We need the seal for a small hatch in a boat's transom, whose sill lies at the loaded waterline. A flat 2 mm aluminium cover, 112 x 44 mm with 7 mm corners, closes on a frame of the same outline with a window of 84 x 32 mm, also with 7 mm corners.

Four M3 screws on a 98 x 30 mm pattern hold the cover. Each passes a spacer sleeve 6 mm across and 2 mm long, which fixes the gap between cover and frame at 2 mm. The cover's lower edge lies 6 mm below the sill, so under full load the seal's lower run stands in water. The seal must keep out this standing water, splash and small waves, also along the screws, and survive repeated opening. Yearly need: 300.

With the gap fixed at 2 mm by the sleeves, soft closed-cell EPDM foam 3 mm thick is squeezed by a third however hard the screws are turned. It is cut flat from sheet, which needs no mould. The 6 mm of standing water press with only 0.06 kPa, far less than the squeezed foam does, and closed cells don't soak it up.

Four small screws and a thin cover can't press a wide seal evenly, so the band is only 4 mm wide and follows the cover's edge. Its inner edge stands 2 mm outside the window along the long sides, so it lies on the frame all the way. Round each screw the band swells into an eye of 7 mm radius with a 6 mm hole for the sleeve. That leaves 4 mm of foam round the sleeve, so water that follows a screw is stopped there too. The inner corners are rounded to 2 mm so they don't start a tear.

The model, in OpenSCAD:

```openscad
// Stern gasket.

$fn = 96;

GASKET_WEB = 4;
GASKET_T = 3;
PLATE_R = 7;
SLEEVE_D = 6;
COVER = [112, 44];
COVER_PITCH = [98, 30];

module grid(pitch, x = 0, y = 0) {
    for (i = [-1, 1], j = [-1, 1])
        translate([x + i * pitch[0] / 2, y + j * pitch[1] / 2])
            children();
}

module rectangle_rounded(length, width, r) {
    offset(r = r)
        square([length - 2 * r, width - 2 * r], center = true);
}

module window(length, width, pitch) {
    r = GASKET_WEB / 2;
    offset(r = r) offset(delta = -r)
        difference() {
            square([length - 2 * GASKET_WEB, width - 2 * GASKET_WEB], center = true);
            grid(pitch) circle(r = PLATE_R);
        }
}

// Narrow, so that four screws can squeeze it, and with an eye round each screw's sleeve.
module hatch_gasket(length, width, pitch) {
    linear_extrude(height = GASKET_T)
        difference() {
            rectangle_rounded(length, width, PLATE_R);
            window(length, width, pitch);
            grid(pitch) circle(d = SLEEVE_D);
        }
}

hatch_gasket(COVER[0], COVER[1], COVER_PITCH);
```
